In a caster's swivel head, this cup passes the load from a ball row into the mounting plate. Depths are below the plate's flat underside.
- Plate: flat outside 12.4 mm radius; its dished centre is a seat 3 mm deep, flat to 7.9 mm radius.
- A second cup is clamped against this one's centre by a riveted pin, 9 mm square with 2 mm corner radii once its shank has swollen to fill the holes.
- Balls: thirty of 4 mm, centres at 21 mm radius, 9.1 mm deep.
- M6 nuts, 5.2 mm high and 10 mm across flats, must slide in under the plate on a 38 mm square.
- The turning fork's crown lies under the balls, 10.7 mm deep, and rounds off toward 25 mm radius. Dirt must stay out of that gap.
- Load: 780 N, mostly on the balls at one side.
- 200,000 a year.

Nuts and balls compete for the same space, so the section steps. From the clamped centre the sheet rises to a crest that touches the plate's flat underside. It then drops to a shoulder 5.9 mm below the plate, which leaves a nut 0.7 mm to spare. The ball row runs beneath that shoulder.

The cup is drawn from 1.5 mm S355 and zinc plated. No wall is undercut, so one punch and die can form it. A restrike coins the ball groove to 2.05 mm radius, just wider than the balls. The groove stays unhardened and will bed in under the first loads.

Outside the balls the sheet turns down into a skirt of 25.4 mm radius. It ends 10.8 mm below the plate and about 1.3 mm from the fork's rounded edge, which shields the grease without rubbing.

The model, in CadQuery:

```python
"""Upper cup.

The origin is on the swivel axis, in the face where the two cups meet: 4.5 mm below the plate's flat underside, with z up.
HEIGHT (the plate's top) and the last figure of UPPER_ROW (the balls' centres) are heights above the floor.
"""

import math

import cadquery as cq

HEIGHT = 104.5
PLATE_T = 2.5
DISH = 3
PIN_HOLE = 9
PIN_CORNER = 2
BALL_D = 4
TRACK_R = 2.05
UPPER_ROW = (30, 21, 92.9)
CUP_T, SKIRT_R, SKIRT_H, NUT_ROOM = 1.5, 25.4, 6.3, 5.9
CUPS_Z = HEIGHT - DISH - PLATE_T - CUP_T
RING_Z = CUP_T + DISH
UPPER_LINE = [(0, CUP_T), (10.5, CUP_T, 2), (14, RING_Z, 3), (18.2, RING_Z, 3), (19.2, RING_Z - NUT_ROOM, 1.2), (23.4, RING_Z - NUT_ROOM, 3), (27.2, -8)]


def rounded(corners):
    """The outline through a closed list of corners, the first of them sharp."""
    points = [cq.Vector(*c[:2]) for c in corners]
    outline = cq.Workplane("XZ").moveTo(points[0].x, points[0].y)
    for corner, before, p, after in zip(corners[1:], points, points[1:], points[2:] + points[:1]):
        r = sum(corner[2:])
        if r == 0:
            outline = outline.lineTo(p.x, p.y)
            continue
        a, b = (before - p).normalized(), (after - p).normalized()
        half = a.getAngle(b) / 2
        start, end = p + a * (r / math.tan(half)), p + b * (r / math.tan(half))
        middle = p + (a + b).normalized() * (r / math.sin(half) - r)
        outline = outline.lineTo(start.x, start.y).threePointArc((middle.x, middle.y), (end.x, end.y))
    return outline.close()


def under(line, t):
    """The other face of a sheet of thickness t, which lies to the right of the line."""
    points = [cq.Vector(*c[:2]) for c in line]
    ways = [(b - a).normalized() for a, b in zip(points, points[1:])]
    other = []
    for corner, p, a, b in zip(line, points, ways[:1] + ways, ways + ways[-1:]):
        p = p + cq.Vector(a.y + b.y, -a.x - b.x) * (t / (1 + a.dot(b)))
        other.append((p.x, p.y, *(r + (t if a.cross(b).z > 0 else -t) for r in corner[2:])))
    return other


def sheet(line, t):
    """The section of a sheet."""
    return rounded(line + under(line, t)[::-1])


def turned(section):
    """A section (r, z), revolved about z."""
    return section.revolve(360, (0, 0), (0, 1))


def track(balls, side, level):
    """The groove over (side 1) or under (-1) a row of balls, for a piece whose origin lies at that level."""
    _, radius, z = balls
    return turned(
        cq.Workplane("XZ")
        .moveTo(radius, z - level - side * (TRACK_R - BALL_D / 2))
        .circle(TRACK_R)
    )


pin_hole = (
    cq.Workplane("XY")
    .rect(PIN_HOLE, PIN_HOLE)
    .extrude(10, both=True)
    .edges("|Z")
    .fillet(PIN_CORNER)
)

cup = (
    turned(sheet(UPPER_LINE, CUP_T))
    .cut(track(UPPER_ROW, 1, CUPS_Z))
    .intersect(cq.Workplane("XY").circle(SKIRT_R).extrude(SKIRT_H, both=True))
    .cut(pin_hole)
)

result = cup
```
